On a small winch, this carriage slides along a screw and lays the cable on the drum. Datum: y is horizontal, positive away from the drum, z is height above the case's underside; mm.

- Follower nut: 22 outside, 18 long, pressed in, axis at y 46, z 104.
- Guide rod: 8 diameter, parallel at y 46, z 124, in a plain bush 10 outside and 18 long.
- Cable eye: a ceramic trumpet with a 15 mm foot, upright at y 20. Its shoulder rests at z 156, its mouth stands 28 higher, and cable passes below it to the drum.
- Drum: flanges 146 across, axis parallel to the screw at y -45, z 92.
- Room for the block: up to y 61, between z 84.5 and 158.
- Stroke: at least 128 between side plates 148 apart.
- Load: 15 N cable pull in normal running, up to 190 N in any direction at the eye.
- Wet, no lubrication of the rod.
- Need: 80 a year.

Nut and rod must stay parallel or the carriage jams, so both bores go through one milled block of 6061 in the same setting. The block is 18 mm wide, as long as the nut and the bush. Between plates 148 mm apart that leaves 130 mm of stroke.

The body is 28 mm deep, which leaves 3 mm of metal beside the nut. Between nut and bush 4 mm remain. The nut's bore is 21.955 mm for the press fit, and each bore has a lead-in.

An arm 10 mm thick reaches from the top toward the drum and holds the eye in a 15.1 mm through bore, with play for adhesive. Below the arm the block is cut away, so the cable runs freely to the drum. A vertical pull of 190 N at the eye, 26 mm from the rod, makes 4.9 N m. That puts 250 N each on rod and screw; with the pull itself it is at most about 310 N, or 2 MPa in the bush. A level pull toward the drum or away from it is harder: at the eye's mouth, 80 mm above the screw and 60 mm above the rod, 190 N puts 760 N on the rod and 570 N on the screw. That is still only 5.3 MPa in the bush, but at mid-stroke it bends the 8 mm rod to about 560 MPa. Whether the rod stays straight is to be tested. Sideways pull is to be tested.

CAD program (CadQuery, mm):

```python
"""Carriage."""

import cadquery as cq

LEAD = 0.5  # lead-in chamfer
GUIDE_SCREW = (46, 104)
GUIDE_ROD = (46, 124)
NUT_D = 22
CARRIAGE_W = 18
EYE_Y = 20
EYE_Z = 146
EYE_D = 15
NUT_PRESS, ROD_BUSH, EYE_PLAY = 0.045, 10, 0.1

(y, screw), rod = GUIDE_SCREW, GUIDE_ROD[1]
nut_bore = NUT_D - NUT_PRESS
eye_bore = EYE_D + EYE_PLAY

result = (
    cq.Workplane("YZ")
    .polyline([(y - 14, screw - 15), (y + 14, screw - 15), (y + 14, EYE_Z + 10), (EYE_Y - 11, EYE_Z + 10), (EYE_Y - 11, EYE_Z), (y - 14, EYE_Z)])
    .close()
    .extrude(CARRIAGE_W / 2, both=True)
    .edges("|X")
    .filter(lambda e: e.Center().y > y - 15)
    .fillet(5.5)
    .copyWorkplane(cq.Workplane("YZ", origin=(CARRIAGE_W / 2, 0, 0)))
    .pushPoints([(y, screw)])
    .cskHole(nut_bore, nut_bore + 2 * LEAD, 90)
    .copyWorkplane(cq.Workplane("YZ", origin=(CARRIAGE_W / 2, 0, 0)))
    .pushPoints([(y, rod)])
    .cskHole(ROD_BUSH, ROD_BUSH + 2 * LEAD, 90)
    .copyWorkplane(cq.Workplane("XY", origin=(0, 0, EYE_Z + 10)))
    .pushPoints([(0, EYE_Y)])
    .cskHole(eye_bore, eye_bore + 2 * LEAD, 90, depth=10)
)
```
